Between the neck of a phone stand and its phone clamp sits one joint piece that lets the user tilt and roll the phone by hand and then holds it by friction. From the clamp's flat back, the tilt axis lies 10.4 mm to the rear, where the neck offers two lugs, each 3.4 mm thick, centred 3.4 mm either side of the middle, with 3.9 mm end radius and a 3.1 mm bore; between them the neck's top lies 5.4 mm below the axis. An M3 × 16 screw with a 5.7 mm head, three 6 mm disc springs on a 0.5 mm shim and a 5.5 mm nut squeezes the lugs with 92 N; 7.4 mm caps hide both ends. The clamp's flat back is a round face of 25.6 mm, and its 1.5 mm wall has a 7.2 mm hole; in front of it come a wave spring (35 N at 2 mm, 4 mm free) and a washer with a 6.8 × 2.3 mm slot, held by a 2 mm screw. The phone asks 0.10 N m in tilt and 0.07 in roll. Yearly need: 100,000.

Constant squeeze and hand loads make creep the danger, so I mould it in PC-ABS rather than plain ABS.

Three lugs take the neck's two between them. The middle one is 3.4 mm thick and fills the gap; the outer ones are 5.1 mm, deep enough to sink the nut, the springs and the screw's head under their caps. Four faces at 92 N, with a friction of 0.33 and a mean radius of 2.9 mm, hold 0.35 N m. Side pins in the mould form the bore and both pockets.

For roll I put the friction far out. A 26 mm disc is cored to a rim 1.8 mm wide, of which 1.6 mm touches the clamp's 25.6 mm face: 35 N × 0.33 × 12 mm = 0.14 N m.

A 7 mm spigot passes through the clamp and stops the washer at the spring's 2 mm height. Two keys stand 2.7 mm beyond it. They enter the washer's slot before it meets the free spring, so the washer cannot turn and loosen the screw.

The part in CadQuery (millimetres):

```python
"""Knuckle."""

import math
import cadquery as cq

DRAFT = 0.6
WALL = 1.8
FRONT = (0, -1, 0)
BACK = (0, 1, 0)
SIDES = (-1, 1)
PILOT_D = 1.6
CLEAR_D = 2.3
LONG_SCREW = 6.5
LUG_R = 4.6
LUG_T = 3.4
LUG_EDGE = 0.3
KNUCKLE_W = 20.4
HINGE_BORE = 3.1
CAP_SEAT = 9.45
CAP_D = 7.4
HINGE_NUT_AF = 5.5
HINGE_SEATS = {1: 6.15, -1: 6.4}
CONE_D = 6
DISC_D, DISC_T, SWIVEL_TO_HINGE = 26, 3.4, 10.4
SPIGOT_D = 7
SWIVEL_WALL = 1.5
WAVE_T = 2
SWIVEL_SLOT_L, SWIVEL_SLOT_R, SWIVEL_KEY, SWIVEL_KEY_H = 6.8, 0.5, 1.3, 2.7  # the keys enter the washer's slot before it meets the free spring


def facing(at, way):
    return cq.Plane(origin=at, xDir=(0, 1, 0) if way[0] else (1, 0, 0), normal=way)


def bar(at, way, width, height, length, corner=0, draft=DRAFT):
    """A bar that starts at `at` and narrows along `way`. Its width lies along x, or along y if the bar runs along x."""
    outline = cq.Sketch().rect(width, height)
    if corner:
        outline = outline.vertices().fillet(corner).reset()
    return cq.Workplane(facing(at, way)).placeSketch(outline).extrude(length, taper=draft)


def peg(at, way, d, length, draft=DRAFT):
    """A round bar that starts at `at` and narrows along `way`."""
    if not draft:
        made = cq.Solid.makeCylinder(d / 2, length, cq.Vector(at), cq.Vector(way))
    else:
        made = cq.Solid.makeCone(d / 2, d / 2 - lean(length, draft), length, cq.Vector(at), cq.Vector(way))
    return cq.Workplane(obj=made)


def lean(length, draft=DRAFT):
    return length * math.tan(math.radians(draft))


def polar(radius, angle):
    return radius * math.cos(math.radians(angle)), radius * math.sin(math.radians(angle))


def round_end(at, radius, length):
    """A half round about `at`, whose flanks widen by a degree each as they run back along -y."""
    x, y = polar(radius, 89)
    return (
        cq.Workplane("YZ", origin=at)
        .moveTo(x, y)
        .lineTo(-length, y + lean(length, 1))
        .lineTo(-length, -y - lean(length, 1))
        .lineTo(x, -y)
        .threePointArc((radius, 0), (x, y))
        .close()
    )


def lug(at, length, thickness, radius=LUG_R, draft=0.5):
    """A round-ended lug from its root at `at` to the hinge, `length` away. Its broken edges lead it in."""
    x, y, z = at
    return (
        bar(at, BACK, thickness + 2 * lean(length, draft), 2 * radius + 2, length + radius + 1, draft=draft)
        .intersect(round_end((x, y + length, z), radius, length).extrude(thickness, both=True))
        .faces("<X or >X")
        .edges("not <Y")
        .chamfer(LUG_EDGE)
    )


def hinge_bore(side):
    """Half the bore, with the cap's seat, and the room for the springs and the screw's head on the right or the nut on the left."""
    way, seat = (side, 0, 0), HINGE_SEATS[side]
    start, depth = (side * seat, SWIVEL_TO_HINGE, 0), CAP_SEAT - seat
    if side > 0:
        room = peg(start, way, CONE_D + 0.2, depth, -DRAFT)
    else:
        flat = HINGE_NUT_AF / 2 + 0.03
        corners = 2 / math.cos(math.radians(30))
        room = (
            cq.Workplane(facing(start, way))
            .polygon(6, flat * corners)
            .workplane(offset=depth)
            .polygon(6, (flat + lean(depth)) * corners)
            .loft(ruled=True)
        )
    return (
        peg((0, SWIVEL_TO_HINGE, 0), way, HINGE_BORE, seat, 0)
        .union(room)
        .union(peg((side * CAP_SEAT, SWIVEL_TO_HINGE, 0), way, CAP_D + 0.1, 20, 0))
    )


outer_t = KNUCKLE_W / 2 - 1.5 * LUG_T
reach = SWIVEL_TO_HINGE - DISC_T
knuckle = peg((0, 0, 0), BACK, DISC_D, DISC_T, 1).faces(">Y").edges().fillet(0.4)
knuckle = knuckle.union(lug((0, DISC_T, 0), reach, LUG_T))
for s in SIDES:
    knuckle = knuckle.union(lug((s * (KNUCKLE_W - outer_t) / 2, DISC_T, 0), reach, outer_t))

# The disc is cored out inside its friction rim, round a spigot, and so are the outer lugs' roots
knuckle = knuckle.cut(peg((0, 0, 0), BACK, DISC_D - 3.6, DISC_T - WALL, 0))
for s in SIDES:
    knuckle = knuckle.cut(
        bar((s * (KNUCKLE_W - outer_t) / 2, 0, 0), BACK, outer_t - 2.8, 2 * LUG_R - 3.2, SWIVEL_TO_HINGE - CAP_D / 2 - 1.2, 0.6)
    )
knuckle = knuckle.union(
    peg((0, DISC_T - WALL, 0), FRONT, SPIGOT_D + 2 * lean(DISC_T - WALL), DISC_T - WALL + SWIVEL_WALL + WAVE_T)
)
for s in SIDES:
    knuckle = knuckle.union(
        bar(
            (s * (SWIVEL_SLOT_L - SWIVEL_KEY - 0.1) / 2, -SWIVEL_WALL - WAVE_T, 0),
            FRONT, SWIVEL_KEY, CLEAR_D - 0.1, SWIVEL_KEY_H, SWIVEL_SLOT_R, 3,
        )
    )
knuckle = knuckle.cut(peg((0, -SWIVEL_WALL - WAVE_T, 0), BACK, PILOT_D, LONG_SCREW, 0.6))
for s in SIDES:
    knuckle = knuckle.cut(hinge_bore(s))

result = knuckle
```
